On top of a robot's laser head, this part receives a 100 mm corrugated conduit and sends its lines on their ways. Heights count from the top edge of the head's mounting plate, other distances from the conduit's axis. The plate is 12 mm thick with its middle 34 mm behind the axis. It has M5 threads in its top edge at ±22 mm, and in its back face at ±42 mm, 10 and 26 mm down. The conduit's end comes down to 89 mm. A clamp that holds it grips a round rim 112 mm across, between 96 and 104 mm. The fibre goes straight down, a 6 mm powder line leaves to the front, 35° towards +x, and water, gas and sensor leads leave to the rear. The wrist's movement makes the conduit pull in all directions. Yearly need: 40.

A funnel with side exits and lugs is simple to print in PA12, and 40 a year don't justify a mould.

A floor with a 66 mm opening lets the fibre through. The wall is 3.5 to 4 mm thick, but 2.8 mm where the way down to each of the two floor screws cuts into it, and widens to a 101 mm bore, which leaves the conduit 0.5 mm all round. The rim at the top is the clamp's seat, so the pull passes from clamp to socket without loading the fibre.

Two M5 screws hold the floor to the plate's top edge. Alone they would have to resist tipping across a 12 mm edge, so two lugs, 11 mm thick, reach 34 mm down behind the plate and take four more screws.

The powder line leaves through a 10 mm hole, and the other lines through a 24 mm hole at the rear, both 30 mm up. The upper wall has 28 upright ribs outside.

CAD program (CadQuery, mm):

```python
"""Conduit socket."""

import cadquery as cq

CLEAR = {3: 3.4, 4: 4.5, 5: 5.5, 6: 6.6, 8: 9, 10: 11, 12: 13.5, 16: 17.5}
SINK = {3: 6.5, 4: 8, 5: 9.5, 6: 11, 8: 14, 10: 17.5, 12: 20}
HEAD_PLATE_TOP = 42
HEAD_PLATE_T = 12
CONDUIT_D = 100
CONDUIT_Y = -40
SOCKET_H = 104
SOCKET_SCREW_X = 22
LUG_SCREWS, LUG_T = [(x, z) for x in (-42, 42) for z in (16, 32)], 11  # the socket's lugs behind the plate


def make_conduit_socket():
    r, screws = CONDUIT_D / 2, [(x, -HEAD_PLATE_T / 2 - CONDUIT_Y) for x in (-SOCKET_SCREW_X, SOCKET_SCREW_X)]
    lug_y = LUG_T - CONDUIT_Y
    socket = (
        cq.Workplane("XZ")
        .polyline([
            (33, 0), (47, 0), (48, 1), (48, 46), (r + 4, 50), (r + 4, SOCKET_H - 8),
            (r + 6, SOCKET_H - 8), (r + 6, SOCKET_H), (r + 0.5, SOCKET_H), (r + 0.5, 62),
            (44, 54), (44, 14), (33, 12),
        ])
        .close()
        .revolve(360, (0, 0, 0), (0, 1, 0))
    )

    # upright ribs
    ribs = cq.Workplane("XY", origin=(0, 0, 54)).polarArray(r + 4, 0, 360, 28).rect(4, 5).extrude(34)
    socket = socket.union(ribs)

    # with the screws on top, the lugs take the conduit's pull
    lug = (
        cq.Workplane("XY", origin=(30, 16, 0))
        .box(20, lug_y - 16, 14, centered=False)
        .union(
            cq.Workplane("XY", origin=(33, -CONDUIT_Y, 8 - HEAD_PLATE_TOP))
            .box(17, LUG_T, HEAD_PLATE_TOP - 8, centered=False)
        )
    )
    socket = socket.union(lug).union(lug.mirror("YZ"))
    socket = socket.cut(
        cq.Workplane("XZ", origin=(0, lug_y, -HEAD_PLATE_TOP))
        .pushPoints(LUG_SCREWS)
        .circle(CLEAR[5] / 2)
        .extrude(LUG_T)
    )

    socket = socket.union(cq.Workplane("XY").pushPoints(screws).circle(7).extrude(16))
    seats = cq.Workplane("XY", origin=(0, 0, 14)).pushPoints(screws)
    socket = socket.cut(seats.circle(SINK[5] / 2).extrude(50))
    socket = socket.cut(seats.circle(CLEAR[5] / 2).extrude(-14))

    # the powder line leaves here
    powder = cq.Workplane("YZ", origin=(42, 0, 30)).circle(5).extrude(8).rotate((0, 0, 0), (0, 0, 1), -55)
    # water, gas and the sensors' leads leave here
    leads = cq.Workplane("XZ", origin=(0, 50, 30)).circle(12).extrude(9)
    return socket.cut(powder).cut(leads)


result = make_conduit_socket()
```
